One pinion is to serve two places in a small greased gearbox; with four per robot we need 8,000 a year. Datum: its inner end, on its own axis.

It turns on a fixed 2 mm hardened pin, between stops 8.65 mm apart. At the inner end it carries a steel gear, 3 mm wide with a 4.5 mm bore, and must turn with it. Beyond that gear it drives another one: in the first place 30 teeth at 10.5 mm centre distance, from z = 4.2 to 7.2; in the second 36 teeth at 12 mm, from 3.85 to 7.85. Both are module 0.5, 20°, with a profile shift of −0.4.

Speeds are 2,000 and 800 rpm. The worst tooth force is 22 N, at stall, in the second place; the carried gear then brings 0.07 N m.

Both centre distances give the same answer: 2 × 10.5 / 0.5 − 30 = 12 teeth, and 2 × 12 / 0.5 − 36 = 12. So one part can serve both places. Twelve teeth would be undercut, so I shift them out by 0.4, which also matches the mating gears.

The teeth run from z = 3 to 8.3 and cover both partners. At 22 N on 4 mm of width the root sees about 37 MPa. Wear matters more, since its teeth mesh 2.5 to 3 times as often as those they drive, so the toothed part is case-hardened 16MnCr5.

The inner 3 mm is a spigot ground to 4.53 mm for a press fit in the gear. The teeth's ends form the shoulder it is pressed against. The 0.03 mm of interference grips far beyond 0.07 N m, but it yields the gear's steel round the bore.

The pin's bore is reamed to 2.07 mm, because pressing on the gear closes it slightly.

CAD program (CadQuery, mm):

```python
"""Stage pinion."""

import math
import cadquery as cq


def polar(radius, angle, centre=(0, 0)):
    return centre[0] + radius * math.cos(math.radians(angle)), centre[1] + radius * math.sin(math.radians(angle))


LEAD_IN = 0.3  # at the mouth of each seat and bore
PIN_RUN_D = 2.07
MODULE, PRESSURE_ANGLE, SHIFT = 0.5, 20, 0.4  # pinions are shifted out and wheels in
BACKLASH = 0.02  # off each gear's teeth; with the play of pins and journals in the whole gearbox, the robot's road wheel has about 1.7 degrees of dead travel
STAGE_TEETH = 12
GEAR_W = 3
STAGE_W = 5.3
SPIGOT_D, SPIGOT_PRESS = 4.5, 0.03  # the first and the second gear are each pressed on the spigot of a stage pinion


def tip_radius(teeth, shift):
    return MODULE * (teeth / 2 + 1 + shift)


def gear_outline(teeth, shift):
    """Involute teeth with fully rounded roots, the first tooth on +x."""
    angle = math.radians(PRESSURE_ANGLE)
    involute = lambda a: math.tan(a) - a
    base_r, tip_r = MODULE * teeth / 2 * math.cos(angle), tip_radius(teeth, shift)
    half = lambda r: math.degrees((math.pi / 2 + 2 * shift * math.tan(angle) - BACKLASH / MODULE) / teeth + involute(angle) - involute(math.acos(min(base_r / r, 1))))
    radii, pitch = [base_r + (tip_r - base_r) * share for share in (0, 0.1, 0.35, 0.65, 1)], 360 / teeth
    outline = cq.Workplane("XY").moveTo(*polar(base_r, -half(base_r)))
    for middle in (pitch * k for k in range(teeth)):
        outline = (
            outline.spline([polar(r, middle - half(r)) for r in radii[1:]], includeCurrent=True)
            .threePointArc(polar(tip_r, middle), polar(tip_r, middle + half(tip_r)))
            .spline([polar(r, middle + half(r)) for r in radii[-2::-1]], includeCurrent=True)
            .threePointArc(polar(tip_r - 2.25 * MODULE, middle + pitch / 2), polar(base_r, middle + pitch - half(base_r)))
        )
    return outline.close()


result = (
    cq.Workplane("XY")
    .circle((SPIGOT_D + SPIGOT_PRESS) / 2)
    .extrude(GEAR_W)
    .union(gear_outline(STAGE_TEETH, SHIFT).extrude(STAGE_W).translate((0, 0, GEAR_W)))
    .faces("<Z")
    .workplane()
    .hole(PIN_RUN_D)
    .faces("<Z")
    .edges()
    .chamfer(LEAD_IN)
)
```
